A robot's drink shaker needs a frame for its air cylinder, lid hinge and covers. Datum: tool axis and tool face; x up, y across, z outward; mm.

- Back, z = 6: a plate with 6 mm dowels at (±25, 0), M4 screws at x = −48 and 58, y = ±13, and four 10.5 mm screw heads, 3.3 high, at 45° on a 50 circle.
- Cylinder: 29 square, 43.5 long, foot at x = 1, axis at y = −11, z = 34. M3 screws at (y, z) = (−21, 24) and (−1, 44) are driven from above. It enters from −y with its 8 mm rod up; the rod's end piece sweeps a 20 mm circle. Thrust 121 N.
- Hinge: on x = 62, M3 at y = 0, z = 50.5 and 57.5.
- Side covers, y = ±38: M3 at x = −48, −3, 58; z = 17, 65.
- Front cover, z = 74: M3 at x = −48, 58; y = ±27.
- Hose grommet: 12 mm hole, 6 thick, at (36, 28).
- 3,000 a year.

Everything hangs on a back and three levels: bottom, cylinder foot and hinge. All of them run straight across, so one E-shaped section holds them. I extrude it in 6063-T6 and saw it 76 mm long; 3,000 frames use about 230 m a year.

The back is 6 mm thick, as the grommet wants, and its 11.5 mm holes take the screw heads. The shelves are 8 mm thick, which leaves 2 mm beside the M4 threads in their rear edges. The cylinder's 121 N acts 22 mm from the middle shelf's root: 2,660 N mm on 811 mm³, or 3.3 MPa.

The top shelf has a 24 mm hole for the rod's end piece. A 10 mm slot opens it to the −y side, so the cylinder slides in with its rod in place. Two 7 mm holes let a key through to the cylinder's screws. All threads are drilled and tapped in a jig.

The model, in FreeCAD:

```python
"""Shaker frame."""

import math
import FreeCAD as App
import Part
from FreeCAD import Vector

PITCH = {2: 0.4, 2.5: 0.45, 3: 0.5, 4: 0.7, 5: 0.8, 6: 1, 8: 1.25}
TOOL_BOLT_R = 25
TOOL_DOWEL = 6
CORNERS = (45, 135, 225, 315)
BOX_X = (-52, 62)
BOX_HALF = 38
BOX_Z = (6, 74)
BACK_WALL = 6
MOUNT_Y = 13
MOUNT_THREAD = 9.5
HEAD_ROOM = 11.5
SHELVES, SHELF_THICK, SIDE_SCREWS, FRONT_SCREW_Y = (-48, -3, 58), 8, (17, 65), 27
ROD_Y, ROD_Z, ROD_HOLE, ROD_SLOT, KEY_HOLE = -11, 34, 24, 10, 7
CYLINDER_BOLTS = 10
HOSE_HOLE, HOSE_HOLE_D = (36, 28), 12
HINGE = (86, 54)


def polar(r, angle, z=0):
    return r * math.cos(math.radians(angle)), r * math.sin(math.radians(angle)), z


def spaced(count, start=0):
    return tuple(start + 360 / count * k for k in range(count))


def ring_of(r, angles, z=0):
    return [polar(r, a, z) for a in angles]


def section(points, y=0):
    """A closed outline, filled; its points are (x, z)."""
    corners = [Vector(x, y, z) for x, z in points]
    return Part.Face(Part.makePolygon(corners + corners[:1]))


def drill(mouth, way, d, depth):
    return Part.makeCylinder(d / 2, depth, Vector(*mouth), Vector(*way))


def tap(mouth, way, m, depth):
    """A blind thread, drilled two pitches deeper."""
    return [drill(mouth, way, m, depth),
            drill(mouth, way, m - PITCH[m], depth + 2 * PITCH[m])]


def mount_screws(z):
    """They hold the frame on the plate at its back, and are driven from behind into the outer shelves."""
    return [(x, k * MOUNT_Y, z) for x in SHELVES[::2] for k in (-1, 1)]


def frame_outline():
    """The E-shaped section of the shaker's frame, as (x, z)."""
    inner, half = BOX_Z[0] + BACK_WALL, SHELF_THICK / 2
    teeth = [p for x in SHELVES[::-1] for p in ((x + half, inner), (x + half, BOX_Z[1]), (x - half, BOX_Z[1]), (x - half, inner))]
    return [(BOX_X[0], BOX_Z[0]), (BOX_X[1], BOX_Z[0]), *teeth[1:-1]]


CYLINDER_FOOT = SHELVES[1] + SHELF_THICK / 2
CYLINDER_SCREWS = [(ROD_Y + k * CYLINDER_BOLTS, ROD_Z + k * CYLINDER_BOLTS) for k in (-1, 1)]
FORK_SCREWS = (HINGE[1] - 3.5, HINGE[1] + 3.5)


def frame_holes():
    """The frame's holes, except the top shelf's openings for rod and keys: mouth, direction, diameter, depth, and whether tapped or reamed."""
    top = BOX_X[1]
    return [*((p, (0, 0, 1), HEAD_ROOM, BACK_WALL, "") for p in ring_of(TOOL_BOLT_R, CORNERS, BOX_Z[0])),
            *((p, (0, 0, 1), TOOL_DOWEL + 0.1, BACK_WALL, "ream") for p in ring_of(TOOL_BOLT_R, spaced(2), BOX_Z[0])),
            *((p, (0, 0, 1), 4, MOUNT_THREAD, "tap") for p in mount_screws(BOX_Z[0])),
            *(((x, k * BOX_HALF, z), (0, -k, 0), 3, 5, "tap") for x in SHELVES for z in SIDE_SCREWS for k in (-1, 1)),
            *(((x, k * FRONT_SCREW_Y, BOX_Z[1]), (0, 0, -1), 3, 6, "tap") for x in SHELVES[::2] for k in (-1, 1)),
            *(((top, 0, z), (-1, 0, 0), 3, SHELF_THICK, "tap") for z in FORK_SCREWS),
            *(((CYLINDER_FOOT, y, z), (-1, 0, 0), 3, SHELF_THICK, "tap") for y, z in CYLINDER_SCREWS),
            ((*HOSE_HOLE, BOX_Z[0]), (0, 0, 1), HOSE_HOLE_D, BACK_WALL, "")]


part = section(frame_outline(), -BOX_HALF).extrude(Vector(0, 2 * BOX_HALF, 0))

tools = []
for mouth, way, d, depth, kind in frame_holes():
    if kind == "tap":
        tools += tap(mouth, way, d, depth)
    else:
        tools.append(drill(mouth, way, d, depth))

# the cylinder slides in with its rod in the slot
tools.append(drill((BOX_X[1], ROD_Y, ROD_Z), (-1, 0, 0), ROD_HOLE, SHELF_THICK))
tools.append(Part.makeBox(SHELF_THICK, BOX_HALF, ROD_SLOT,
                          Vector(BOX_X[1] - SHELF_THICK, ROD_Y - BOX_HALF, ROD_Z - ROD_SLOT / 2)))

for y, z in CYLINDER_SCREWS:  # ways in for the cylinder's screws
    tools.append(drill((BOX_X[1], y, z), (-1, 0, 0), KEY_HOLE, SHELF_THICK))

result = part.cut(tools).removeSplitter()
Part.show(result)
```
